A forward-looking camera has to ride on one steered leg of a field robot. The bracket goes between the leg's hub and the nut beneath it, so it also serves as their washer. Datum: steering axis and hub underside.

The hub is 44 across, the thread M25, the nut 38. The leg's arm is 84 wide, centred on the axis, with its underside 2 mm above the datum; from 42 mm outboard it slopes down at 45°. The camera is 29 x 30, weighs 120 g and has four M3 threads on a 20 mm square in its base. Its centre belongs 52 outboard and 101 ahead, its base 50 below the datum. Its plug, 14.5 across, reaches from 21 to 45 mm behind that centre, and the cable leaves it upward. Expect jolts, rain and mud. One a machine, five a year.

The part is a washer and a shelf at two levels, so one strip with two bends does it: 3 mm 5052 sheet, laser-cut, folded and powder-coated, with the clamped faces masked.

A 25.5 mm hole takes the thread. Around it the top is only 60 wide, as far as 47 mm ahead. That keeps it inboard of the sloping part of the leg and carries it 5 mm past the leg's side before it widens to 100. The sheet then drops at 62 ahead and turns forward again, which puts the camera's seat 50 below the hub. Four 3.4 mm holes hold the camera from beneath.

The camera's plug would run into the upright. A notch from 40 outboard to the edge, open as far as 80 ahead, lets plug and cable through; the upright keeps 100 mm of its width.

The part in CadQuery (millimetres):

```python
"""Camera shelf."""

import cadquery as cq

ARM_UNDER = 745
BOSS_PROUD = 2
SHELF_Z, SHELF_BACK, SHELF_FRONT, SHELF_X, SHELF_NOTCH, WASHER_T = 690, 62, 118, (-60, 72), (40, 80), 3
HEAD_Z = 834
NUT_THREAD = 25
BOSS_FOOT = ARM_UNDER - BOSS_PROUD - HEAD_Z
CLEAR = {3: 3.4, 4: 4.5, 5: 5.5, 6: 6.6, 8: 9}


def folded(top, t):
    """The section of a folded sheet. The inside radius is one thickness."""
    r_in, r_out = t, 2 * t
    back, front = SHELF_BACK, SHELF_FRONT
    return (
        cq.Workplane("YZ", origin=(SHELF_X[0], 0, 0))
        .moveTo(-28, top)
        .lineTo(back - r_in, top)
        .tangentArcPoint((back, top - r_in), relative=False)
        .lineTo(back, SHELF_Z + r_out)
        .tangentArcPoint((back + r_out, SHELF_Z), relative=False)
        .lineTo(front, SHELF_Z)
        .lineTo(front, SHELF_Z + t)
        .lineTo(back + r_out, SHELF_Z + t)
        .tangentArcPoint((back + t, SHELF_Z + r_out), relative=False)
        .lineTo(back + t, top - r_in)
        .tangentArcPoint((back - r_in, top + t), relative=False)
        .lineTo(-28, top + t)
        .close()
    )


def block(xs, ys, zs):
    """A box between limits."""
    return cq.Workplane("XY", origin=(xs[0], ys[0], zs[0])).box(
        xs[1] - xs[0], ys[1] - ys[0], zs[1] - zs[0], centered=False
    )


ROW_CAMERA_AT = (52, SHELF_FRONT - 17, SHELF_Z)


def make_camera_shelf():
    """It takes the place of the washer under the leg's hub. The origin is on the steering axis at floor level, so the hub's underside is z = 743; x points outboard and y ahead."""
    top = HEAD_Z + BOSS_FOOT - WASHER_T
    part = folded(top, WASHER_T).extrude(SHELF_X[1] - SHELF_X[0])
    for xs in ((SHELF_X[0], -30), (30, SHELF_X[1])):
        part = part.cut(block(xs, (-28, SHELF_BACK - 15), (top, top + WASHER_T)))
    part = part.cut(block((SHELF_NOTCH[0], SHELF_X[1]), (0, SHELF_NOTCH[1]), (SHELF_Z, top + WASHER_T)))  # room for the camera's plug

    shelf_holes = (
        cq.Workplane("XY", origin=ROW_CAMERA_AT)
        .rarray(20, 20, 2, 2)
        .circle(CLEAR[3] / 2)
        .extrude(WASHER_T)
    )
    nut_hole = cq.Workplane("XY", origin=(0, 0, top)).circle((NUT_THREAD + 0.5) / 2).extrude(WASHER_T)
    return part.cut(shelf_holes).cut(nut_hole)


result = make_camera_shelf()
```
